- Purpose: a bar that stands out from a machine's post, so that a lift truck's mast touches it before the post.
- It joins two flat steel plates, each 86 mm wide and 160 mm high, one above the other with centres 480 mm apart. Each has an 11 mm hole through its middle. Their outer faces lie in one vertical plane, the datum.
- The mast must be kept at least 500 mm from that plane over the height between the plates.
- Worst load: a 1 kN nudge, sideways, on the outermost part.
- Drivers and walkers pass close by, so no ends or sharp corners.
- Indoors.
- Needed: 160 a year.

One bent tube does the whole job: two legs and an outer bar, with no joint except at the plates and no free end.

The tube is 57 mm in diameter with a 2.5 mm wall, in S235. Its centre line runs 614 mm out, so its outside stands 643 mm from the plates. The two legs share the nudge, and each bends at its weld with 500 N x 614 mm = 307 N m. On a section modulus of 5,620 mm³ that is 55 MPa. Even if one leg took the whole nudge, it would reach only 110 of the steel's 235.

Both bends have a centre-line radius of 130 mm, so one bending former serves. They leave 220 mm of straight bar between them. The legs are 480 mm apart to meet the middles of the plates, and are cut square for a plain fillet weld all round. The holes in the plates vent the tube while it is welded.

The model, in build123d:

```python
"""Loop guard. x = 0 is the plates' outer faces, y is up, and y = 0 is the middle of the lower plate."""

from functools import cache
from build123d import *

CUT = Mode.SUBTRACT
LOOP_D = 57.15
LOOP_REACH = 614
LOOP_SPAN = 480
LOOP_R = 130
LOOP_WALL = 2.5


@cache
def make_loop_guard():
    with BuildPart() as loop:
        with BuildLine() as path:
            FilletPolyline((0, 0), (LOOP_REACH, 0), (LOOP_REACH, LOOP_SPAN), (0, LOOP_SPAN), radius=LOOP_R)
        with BuildSketch(Plane.YZ):
            Circle(LOOP_D / 2)
            Circle(LOOP_D / 2 - LOOP_WALL, mode=CUT)
        sweep(path=path.line)
    return loop.part


result = make_loop_guard()
```
